This part closes the rear of a 56.4 mm square electric motor and carries the rear shaft bearing, 26 mm across and 8 mm wide. Measure z rearward from the stator's end face. The bearing's rear face stops at z = 9, and its seat must lie within 0.02 mm of the stator's 35 mm bore, because the air gap is 0.07 mm. Coil ends and their insulator fill an octagon 25.95 mm from the centre to its flats, outside radius 18.65 mm and up to z = 8.5. Above that, only round leads and their joints reach z = 9.9, with their axes 19.6 to 22 mm from the centre. From there four leads leave through the top, between z = 7 and z = 9.9, behind a bridge of the insulator that stands in their way out, 7.2 mm wide and up to z = 5.4.

M2.5 tie screws at x = ±25.6, y = ±16 arrive from the front, with tips at z = 5.2, and clamp with 1.4 kN each. An encoder cover seats at z = 12, with a cavity 52.3 mm across flats and screws on the same axes. An encoder bracket needs a 20 mm bore and two M2 screws at y = ±15.25. A cable hood screws down on top at x = ±14.5, z = 4. The bearing pushes with 21 N sideways and 65 N rearward, at up to 80 °C. We need 50,000 a year.

One piece has to centre a bearing, clear the coil ends and take screws from three sides. I die-cast it in A380, with 1° draft outside and 2° in the core, and machine the faces that locate and the screw holes.

A 35.01 mm spigot, 1.5 mm high, centres it in the stator bore. The 26.01 mm bearing seat is held within 0.02 mm of that spigot. Behind the bearing, 3 mm of metal with a 20 mm opening takes the axial push.

The coil recess is 10 mm deep and 26.4 mm to its flats, which leaves 1.8 mm of side wall and 2 mm of floor. An 8 mm notch through the top wall lets the leads out. The bearing hub is 36.2 mm across, so its wall is 5.1 mm thick and holds the M2 threads.

The four M2.5 holes are tapped right through: tie screws enter from the front and cover screws from the rear. A 52 mm ring, 1.5 mm high, centres the cover. The top is milled flat for the hood.

The part in CadQuery (millimetres):

```python
"""Rear bell. z = 0 bears on the stack."""

import math
import cadquery as cq

FRAME = 56.4  # NEMA 23
HALF = FRAME / 2
LAND = 37  # width of each side between the corner reliefs
LAND_R = 1
RELIEF_R = 5  # room for the heads of the mounting bolts
BELL_L = 12
STACK_L = 88
STACK_Z = BELL_L
REAR_Z = STACK_Z + STACK_L
DRAFT = 1  # outer walls of castings and mouldings
CORE_DRAFT = 2
LEAD_IN = 0.4
SEAM_EDGE = 0.3  # where the rear bell meets the cover
SCREW_D = 2.5
TIE_X = 25.6
TIE_Y = 16
RECESS_A = 26.4  # centre to the flats of the octagon round the coil ends
RECESS_R = 2
FLOOR_R = 1
REAR_RECESS = 10
HUB_D = 36.2
SPIGOT_D = 35.01  # k6: centres the bell in the stator's honed bore without play
SPIGOT_H = 1.5
SEAT_D = 26.01  # H7 for bearing 6000
REAR_SEAT_DEPTH = 9
REAR_OPENING_D = 20
LEAD_NOTCH_W = 8  # for the leads and the insulator's bridge
REGISTER_D = 52  # ring that centres the cover
REGISTER_BORE = 48
REGISTER_H = 1.5
POLES = 8
POLE_STEP = 360 / POLES
BRACKET_SCREW_D = 2
BRACKET_SCREW_Y = 15.25
BRACKET_THREAD_DEPTH = 6.5
HOOD_Z = 96.5
HOOD_W = 35
HOOD_SCREW_X = 14.5
HOOD_SCREW_YS = (7.5, 24.5)
TIE_PLACES = [(x, y) for x in (-TIE_X, TIE_X) for y in (-TIE_Y, TIE_Y)]
BRACKET_SCREWS = [(0, -BRACKET_SCREW_Y), (0, BRACKET_SCREW_Y)]
HOOD_TAP_DEPTH = 8  # through the top wall
BELL_HOOD_SCREW_Z = HOOD_Z + HOOD_SCREW_YS[0] - REAR_Z


def tan(degrees):
    return math.tan(math.radians(degrees))


def body_outline():
    """The square frame with its four relieved corners."""
    a, b = HALF, LAND / 2
    points = [
        (a, -b), (a, b), (b, b), (b, a), (-b, a), (-b, b),
        (-a, b), (-a, -b), (-b, -b), (-b, -a), (b, -a), (b, -b), (a, -b),
    ]
    inner = cq.selectors.BoxSelector((-b - 0.5, -b - 0.5, -1), (b + 0.5, b + 0.5, 1))
    return (
        cq.Sketch()
        .polygon(points)
        .vertices(">X or <X or >Y or <Y")
        .fillet(LAND_R)
        .reset()
        .vertices(inner)
        .fillet(RELIEF_R)
        .reset()
    )


def octagon(to_flats, corner_r):
    to_corners = to_flats / math.cos(math.radians(POLE_STEP / 2))
    return (
        cq.Sketch()
        .regularPolygon(to_corners, POLES, POLE_STEP / 2)
        .vertices()
        .fillet(corner_r)
        .reset()
    )


def coil_recess(depth, notch_w):
    """The room for the coil ends in a bell, sunk from z = 0 round the bearing hub."""
    notch = (
        cq.Workplane("XY", origin=(0, HALF, 0))
        .placeSketch(cq.Sketch().rect(notch_w, 12).vertices().fillet(RECESS_R).reset())
        .extrude(depth, taper=CORE_DRAFT)
    )
    hub = cq.Solid.makeCone(HUB_D / 2, HUB_D / 2 + depth * tan(CORE_DRAFT), depth)
    return (
        cq.Workplane("XY")
        .placeSketch(octagon(RECESS_A, RECESS_R))
        .extrude(depth, taper=CORE_DRAFT)
        .union(notch)
        .cut(hub)
        .faces(">Z")
        .edges()
        .fillet(FLOOR_R)
    )


def spigot():
    return (
        cq.Workplane("XY")
        .circle(SPIGOT_D / 2)
        .extrude(-SPIGOT_H)
        .faces("<Z")
        .edges()
        .chamfer(LEAD_IN)
    )


def hood_pad(length):
    """The machined seat that levels the drafted top of a casting under the hood."""
    return cq.Workplane("XY", origin=(0, HALF - LAND_R / 2, 0)).box(
        HOOD_W - 2 * LAND_R, LAND_R, length, centered=(True, True, False)
    )


def rear_bell_form():
    """The cast form; the phase leads leave by a notch in the top wall."""
    return (
        cq.Workplane("XY")
        .placeSketch(body_outline())
        .extrude(BELL_L, taper=DRAFT)
        .faces(">Z")
        .edges()
        .chamfer(SEAM_EDGE)
        .union(hood_pad(BELL_L))
        .cut(coil_recess(REAR_RECESS, LEAD_NOTCH_W))
    )


register = (
    cq.Workplane("XY", origin=(0, 0, BELL_L))
    .circle(REGISTER_D / 2)
    .circle(REGISTER_BORE / 2)
    .extrude(REGISTER_H)
    .faces(">Z")
    .edges(cq.selectors.RadiusNthSelector(-1))
    .chamfer(LEAD_IN)
)

front = cq.Workplane("YX", origin=(0, 0, -SPIGOT_H))
rear = cq.Workplane("XY", origin=(0, 0, BELL_L))
top = cq.Workplane("ZX", origin=(0, HALF, 0))

bell = (
    rear_bell_form()
    .union(spigot())
    .union(register)
    .copyWorkplane(front)
    .cskHole(SEAT_D, SEAT_D + 2 * LEAD_IN, 90, SPIGOT_H + REAR_SEAT_DEPTH)
    .copyWorkplane(rear)
    .cskHole(REAR_OPENING_D, REAR_OPENING_D + 2 * LEAD_IN, 90, BELL_L)
    .copyWorkplane(rear)
    .pushPoints(BRACKET_SCREWS)
    .hole(BRACKET_SCREW_D, BRACKET_THREAD_DEPTH)
    .copyWorkplane(rear)
    .pushPoints(TIE_PLACES)  # each takes a tie screw from the front and a cover screw from the rear
    .hole(SCREW_D)
    .copyWorkplane(top)
    .pushPoints([(BELL_HOOD_SCREW_Z, x) for x in (-HOOD_SCREW_X, HOOD_SCREW_X)])
    .hole(SCREW_D, HOOD_TAP_DEPTH)
)

result = bell
```
